Wires in a robot vacuum cross above its main circuit board. Something has to keep them, and dust, off the components. Datum: the board's top face, z = 0, at the centre of its four fixing holes.

- Holes: at x ±20.5, y ±27, over bosses for 2.9 mm thread-forming screws, 9.5 long, heads 5.5 across. The board is 1.6 thick.
- Components reach 8 mm high.
- Plug sockets surround the middle of the board and must stay reachable: keep within x ±27.5, y ±40.
- Screw heads of another board hang down to z 11.1 above it.
- No load but the wires; warm, dry, must insulate.
- The board carries up to 5 A from a lithium-ion battery, and runs and charges with nobody near.
- 200,000 a year.

Nothing loads this part, so it can be thin, cheap and insulating: polypropylene, injection moulded, opening straight up and down. Plain polypropylene burns and drips, and this lies close over a board with 5 A on it, so the grade must be flame-retardant: UL 94 V-0 at 1.1 mm, the wall of the legs.

It is a plate 54 × 76 mm, inside the ring of sockets, so every plug can be pulled with the cover on. The plate is 1.3 mm thick with a shallow rim that stiffens its edge. Its underside is 9.4 mm above the board and the rim 8.7, which clears the components. Its top at 10.7 stays 0.4 below the screw heads above.

Four hollow legs stand on the board at its own fixing holes. Each is 8.4 mm across at the top and cored to about 6 mm, so the screw head sinks to a 1.4 mm floor at the leg's foot. The same four screws then hold board and cover, and no extra fixings are needed. Through 1.4 mm of floor and 1.6 mm of board, a 9.5 mm screw still has 6.5 mm left for the boss.

The part in build123d (millimetres):

```python
"""Board cover, drawn where it sits in the robot: the brief's datum is at x -97.5, y 0, z 50.1 here."""

import math
from build123d import *

DRAFT = 1
BIG_CLEAR = 3.2
BOARD_Z = 48.5
PCB = 1.6
BOARD_SCREWS, BOARD_COVER_FOOT, BOARD_COVER_TOP = [(-118, 27), (-77, 27)], 58.8, 60.8


def sides(points):
    """The points on the right side, and their mirror images on the left."""
    return [(x, side * y) for x, y in points for side in (-1, 1)]


def outline(*points):
    """A polygon; a third number rounds that corner."""
    if sum(a[0] * b[1] - a[1] * b[0] for a, b in zip(points, points[1:] + points[:1])) < 0:
        points = points[::-1]
    with BuildSketch() as shape:
        Polygon(*[p[:2] for p in points], align=None)
        for x, y, r in (p for p in points if len(p) > 2 and p[2]):
            fillet(shape.vertices().sort_by_distance((x, y, 0))[0], r)
    return shape.sketch


def slab(x0, x1, y0, y1, r=0):
    return outline((x0, y0, r), (x1, y0, r), (x1, y1, r), (x0, y1, r))


def discs(d, *centres):
    with BuildSketch() as shape:
        with Locations(*(centres or [(0, 0)])):
            Circle(d / 2)
    return shape.sketch


def drafted(sketch, start, end, angle=DRAFT, plane=Plane.XY):
    """The sketch drawn from one level of a plane to another, narrowing by the draft on its way."""
    way, solids = math.copysign(1, end - start), []
    for face in sketch.faces():
        solid = Solid.extrude(Pos(0, 0, start) * face, (0, 0, end - start))
        if angle:
            walls = [f for f in solid.faces() if abs(f.normal_at().Z) < 0.01]
            solid = solid.draft(walls, Plane((0, 0, start), z_dir=(0, 0, way)), angle)
        solids.append(plane.location * solid)
    return Part(solids)


def grow(sketch, start, end, angle=DRAFT, plane=Plane.XY, within=None):
    solid = drafted(sketch, start, end, angle, plane)
    add((solid & within if within else solid).solids())


def sink(sketch, start, end, angle=DRAFT, plane=Plane.XY):
    add(drafted(sketch, start, end, angle, plane), mode=Mode.SUBTRACT)


(front, _), (back, _) = BOARD_SCREWS
foot, legs = BOARD_Z + PCB, sides(BOARD_SCREWS)
with BuildPart() as cover:
    grow(slab(front - 6.5, back + 6.5, -38, 38, 6), BOARD_COVER_FOOT, BOARD_COVER_TOP, 3)
    sink(slab(front - 5.2, back + 5.2, -36.7, 36.7, 4.7), BOARD_COVER_FOOT, BOARD_COVER_TOP - 1.3, 3)
    grow(discs(8.4, *legs), BOARD_COVER_TOP - 1.3, foot)
    sink(discs(6.2, *legs), BOARD_COVER_TOP, foot + 1.4)
    sink(discs(BIG_CLEAR, *legs), foot, foot + 1.4, 0)

result = cover.part
```
